One operator carries a 17 kg instrument card by two grips, one on each opposite edge. Design the grip.

It mounts on a flat vertical steel edge, 13 mm high. From the middle of the edge's lower line:
- M4 threads at x 0 and ±42, 6.5 mm up.
- Rollers 13 mm across at x ±64, also 6.5 mm up, standing 10 mm out from the edge. They turn and must stay clear.
- The grip may rise to 20 mm and reach 60 mm out.

Four gloved fingers must fit. Allow for a 250 N pull up or down at the outermost point. The card lives in clean dry air and is wiped with alcohol, so no paint. We build 100 cards a year, which makes 200 grips.

A bent lip is enough here: one laser-cut blank of 304, one bend, and no coating to shed.

- **Grip:** 120 wide for four gloved fingers, reaching 37 from the edge, with outer corners rounded to 8.
- **Leg:** 110 wide over the 13 high edge. The rollers begin at x 57.5, so the leg clears them by 2.5. At the grip's full width it would hit them. The wide part starts above the edge.
- **Thickness:** 2. A 250 N pull at the lip's end bends the leg at its three holes: 250 × 36 / (96.5 × 2² / 6) = 140 MPa on average, against a yield of about 205. The peaks beside the screws need a pull test. At 1.5 thick the average alone would be 250, and the leg would bend for good.
- **Bend:** inner radius 2. The 4.5 holes end 4.2 short of it, so they stay round.
- **Edges:** laser-cut steel left square can cut a glove and the fingers in it. So the blank's whole outline is rounded to 0.5 on both faces while it is still flat. The program draws this round the lip and its bend; the leg's edges get the same.

The total height is 17, inside the 20 allowed.

CAD program (build123d, mm):

```python
"""Handle. The leg stands on the origin, against the card's steel edge; the grip points along +y."""

from build123d import *

def spaced(count, pitch, middle=0):
    return [middle + (k - (count - 1) / 2) * pitch for k in range(count)]


CLEAR = {1.6: 1.8, 2: 2.2, 3: 3.4, 4: 4.5}
FLANGE_T = 13
HANDLE_W, HANDLE_REACH, HANDLE_R = 120, 37, 8
HANDLE_T, HANDLE_BEND_R, HANDLE_H, HANDLE_LEG_W = 2, 2, 17, 110
HANDLE_HOLES = spaced(3, 42)
HANDLE_EDGE_R = 0.5  # on the blank's whole outline, both faces: square laser-cut edges can cut a glove

with BuildPart() as handle:
    with BuildSketch(Plane.YZ) as section:
        inner = HANDLE_H - HANDLE_T
        Polygon((0, 0), (HANDLE_T, 0), (HANDLE_T, inner), (HANDLE_REACH, inner), (HANDLE_REACH, HANDLE_H), (0, HANDLE_H), align=None)
        fillet(section.vertices().sort_by_distance((HANDLE_T, inner, 0))[0], HANDLE_BEND_R)
        fillet(section.vertices().sort_by_distance((0, HANDLE_H, 0))[0], HANDLE_BEND_R + HANDLE_T)
    extrude(amount=HANDLE_W / 2, both=True)
    fillet(handle.edges().filter_by(Axis.Z).group_by(Axis.Y)[-1], HANDLE_R)
    with BuildSketch(Plane.XZ):
        with Locations((0, FLANGE_T / 2)):
            Rectangle(HANDLE_W, FLANGE_T)
            Rectangle(HANDLE_LEG_W, FLANGE_T, mode=Mode.SUBTRACT)
        with Locations([(x, FLANGE_T / 2) for x in HANDLE_HOLES]):
            Circle(CLEAR[4] / 2)
    extrude(amount=-HANDLE_T, mode=Mode.SUBTRACT)
    # From the lip's end this runs on along its sides and round the bend; the leg's rounding is not drawn
    fillet(handle.edges().filter_by(Axis.X).group_by(Axis.Y)[-1], HANDLE_EDGE_R)

result = handle.part
```
